- Gives a sewer crawler its grip on wet, round pipe walls.
- Sits on an aluminium hub, 78 mm across and 26 mm wide, whose middle plane is 83 mm from the crawler's centre plane.
- The next axle is 138 mm away and has the same wheel.
- The hull's underside lies 34 mm below the axle and must clear 20 mm steps.
- Smallest pipe: 300 mm.
- Six wheels carry 23 kg and pull 100 N.
- Sewage, grease and grit, -10 to 50 °C.
- Yearly need: 900.

Clearance asks for a radius of at least 54 mm, and the next wheel limits the diameter to less than 138. At 120 mm the belly clears 26 mm, and 18 mm stay free between tyres.

A 300 mm pipe's wall slopes by asin(83/150) = 34 degrees under the wheel. The tread has 8 mm of flat on its inner side, then falls 10 mm over 16 mm of width, which is 32 degrees. It thus lies almost flat on the wall instead of standing on an edge.

Twenty-four lugs, 5 mm deep with 5.5 mm gaps, bite through slime. The gaps run straight across, so mud can leave sideways and the mould's halves draw off along the axle. NBR stands grease. It is moulded directly onto the hub. The seat is a plain cylinder, so the hub is roughened and coated with a bonding agent first; the vulcanised bond then keeps drive torque from turning the tyre there.

CAD program (FreeCAD, mm):

```python
"""Tyre. Its origin is its middle."""

import FreeCAD as App
import Part
from FreeCAD import Vector

WHEEL_D, WHEEL_IN, WHEEL_OUT, TREAD_FLAT, SHOULDER_DROP = 120, 70, 96, 9, 10
WHEEL_MID, LUGS, LUG_DEPTH, LUG_GAP = (WHEEL_IN + WHEEL_OUT) / 2, 24, 5, 5.5
HUB_D = 78
ORIGIN, AXIS = Vector(0, 0, 0), Vector(0, 0, 1)


def turned(*corners):
    """Revolves a profile of (diameter, z) about z."""
    points = [Vector(d / 2, 0, z) for d, z in corners]
    return Part.Face(Part.makePolygon(points + points[:1])).revolve(ORIGIN, AXIS, 360)


half = WHEEL_OUT - WHEEL_MID


def tread(d, inner_d):
    return (inner_d, -half), (d - 2, -half), (d, 1 - half), (d, TREAD_FLAT - half), (d - 2 * SHOULDER_DROP, half - 1), (d - 2 * SHOULDER_DROP - 3, half), (inner_d, half)


# The lugs are rooted inside the carcass, and the ring's seam lies in a gap
ring = turned(*tread(WHEEL_D, HUB_D + 4)).rotated(ORIGIN, AXIS, 180 / LUGS)
gap = Part.makeBox(22, LUG_GAP, 2 * half, Vector(WHEEL_D / 2 - 21, -LUG_GAP / 2, -half))
lugs = ring.cut([gap.rotated(ORIGIN, AXIS, (i + 0.5) * 360 / LUGS) for i in range(LUGS)])

carcass = turned(*tread(WHEEL_D - 2 * LUG_DEPTH, HUB_D))
tyre = carcass.multiFuse(lugs.Solids).removeSplitter()

result = tyre
Part.show(result)
```
